The lower part of a sealed, oil-filled transformer tank needs a floor with two long sides. Heights are from the floor's underside, lengths from its centre.

- Two base channels are welded underneath, 381 to 438 mm from the centre along the length. The core's feet stand above them.
- Separate end plates stand between the long sides, their outer faces 688.5 mm from the centre. Each needs an oil-tight weld that can be reached from outside.
- Thin finned walls lap the outside of the long sides, with inner faces 345.5 mm from the centre line. Their lower edges are 203.4 mm up, and the lap must be at least 12 mm.
- At the corners, a thin strip with a 2 mm inside bend joins these walls to the like ones on the end plates, over the same height.
- A frame of flat bars is welded inside the long sides and end plates, 201 to 214 mm up, and four knees tie it to the floor over the channels. It takes the finned walls' outward thrust, which the sides alone could not.
- Pressure at the floor reaches 48 kPa. Oil reaches 80 °C; the outside stands in rain.
- 300 a year.

The seams must hold hot oil for life, so the best seam is one that isn't there. Floor and both sides are one S235 sheet, 6.35 mm thick, laser-cut and bent twice to a U. Three separate plates would need two more oil-tight welds, each nearly 1.4 m long.

The U is 691 mm wide outside, which puts its sides against the finned walls. They rise to 219.4 mm, for a 16 mm lap. The inside bend radius is 9 mm.

Floor and sides run 6 mm past the end plates, leaving a ledge for an outside fillet weld. Over the top 16 mm the sides stop 2 mm short of the end plates' outer faces instead, so that the corner strip can turn with its small radius. The core's weight goes through the floor into the channels and hardly bends it.

The model, in OpenSCAD:

```openscad
// Pan.

$fn = 96;

CHANNEL_H = 120.65;
PLATE = 6.35;
PLATE_BEND = 9;
WALL_X = 347;  // outside of the fin walls, between the fins
WALL_Y = 690;
WALL_Z = 324;
FIN_SHEET = 1.52;
PAN_X = WALL_X - FIN_SHEET;
PAN_Y = WALL_Y - FIN_SHEET;
WALL_LAP = 16;
PAN_TOP = WALL_Z + WALL_LAP;
PAN_LIP = 6;
CORNER_BEND = 2;
BOTH = [1, -1];
eps = 0.01;

height = PAN_TOP - CHANNEL_H;
lip_top = WALL_Z - CHANNEL_H;
corner = PAN_Y - CORNER_BEND;

// A rectangle from bottom to top, x to each side, with its two lower corners rounded.
module trough(x, bottom, top, radius) {
    hull() {
        for (s = BOTH)
            translate([s * (x - radius), bottom + radius])
                circle(r = radius);
        translate([-x, bottom + radius])
            square([2 * x, top - bottom - radius]);
    }
}

// The edge view of the bent plate.
module bent_strip() {
    difference() {
        trough(PAN_X, 0, height, PLATE_BEND + PLATE);
        trough(PAN_X - PLATE, PLATE, height + eps, PLATE_BEND);
    }
}

difference() {
    rotate([90, 0, 0])
        linear_extrude(height = 2 * (PAN_Y + PAN_LIP), center = true)
            bent_strip();

    for (s = BOTH)  // the lips run out under the fin walls
        rotate([90, 0, 90])
            linear_extrude(height = 2 * WALL_X, center = true)
                polygon([
                    [s * corner, height + eps],
                    [s * corner, lip_top],
                    [s * (PAN_Y + PAN_LIP), lip_top - PAN_LIP],
                    [s * (PAN_Y + PAN_LIP + eps), lip_top - PAN_LIP],
                    [s * (PAN_Y + PAN_LIP + eps), height + eps]
                ]);
}
```
